When the robot is moved, it hangs from an eye at its shoulder and from two lugs, one on each side of the turret. Design the lug; both sides should take the same piece.

Datum: the midpoint between the lug's two M12 threads in the turret's flat iron table. The threads are 28 mm apart, in a line parallel to the table's edge. That edge lies about 33 mm outward, and the milled seat is 80 mm wide and reaches 25 mm inward. A shackle with a pin of up to 25 mm must hook in beyond the edge.

The arm weighs about 645 kg. With the eye taking its share, count on 2.5 kN straight up at each lug. The lugs stay on in service, indoors. 800 a year.

A flat plate can do this job, with no bend or weld to inspect. It is laser-cut from 15 mm S355 and painted. Being symmetrical, it fits either side when turned round.

The plate is 64 × 138 mm, with corners of 12 mm radius. The hole for the eye nut is 17.5 mm across. Its centre lies 86 mm outward from the screws, so the shackle hooks in about 53 mm beyond the table's edge.

A plain eye in the plate won't do. The plate lies flat, so the shackle's pin stands upright in such an eye, and the whole 2.5 kN pulls along the pin, square to the way a shackle is meant to bear. So an M16 eye nut to DIN 582 stands on top, held by a hexagon bolt M16 × 30 of class 8.8 from below, set with thread locker. The nut's ring is 35 mm across inside, so it takes the 25 mm pin, and it may carry 700 kg straight up; 2.5 kN is 255 kg. The bolt's head hangs 10 mm under the plate, and clears axis 1's stop by 16 mm when the turret turns.

On the right side the robot's cable conduit crosses straight over the eye, about 195 mm above the seat, where a sling that pulls straight up would bear on it. It must be taken out of its holder on the turret and tied clear of the sling before each lift.

The weakest section is the screw line, where two 13.5 mm holes leave 37 mm of width. There 2,500 N × 86 mm over 37 × 15² / 6 gives 155 MPa, less than half the yield of S355. The plate runs 20 mm inward past the screws. That heel presses on the table, and each screw is pulled with about 2,500 × 106 / 20 / 2 = 6.6 kN.

The model, in build123d:

```python
"""Transport lug.

The origin lies on the turret's axis, level with the seat. Y points outward and Z up.
The midpoint between the two threads is at (36, 204, 0).
"""

from build123d import *

CLEARANCE = {3: 3.4, 4: 4.5, 5: 5.5, 6: 6.6, 8: 9, 10: 11, 12: 13.5, 16: 17.5}
LIFT_X, LIFT_WIDTH, LIFT_T, LIFT_INNER, LIFT_TIP = 36, 64, 15, 184, 322
LIFT_BOLTS = [(LIFT_X + u, 204) for u in (-14, 14)]


def lug_flat():
    with BuildSketch() as flat:
        with Locations((LIFT_X, (LIFT_INNER + LIFT_TIP) / 2)):
            RectangleRounded(LIFT_WIDTH, LIFT_TIP - LIFT_INNER, 12)
        with Locations(*LIFT_BOLTS):
            Circle(CLEARANCE[12] / 2, mode=Mode.SUBTRACT)
        with Locations((LIFT_X, LIFT_TIP - LIFT_WIDTH / 2)):
            Circle(CLEARANCE[16] / 2, mode=Mode.SUBTRACT)  # for the bolt of the eye nut, which stands on top
    return flat.sketch


with BuildPart() as part:
    extrude(lug_flat(), amount=LIFT_T)

result = part.part
```
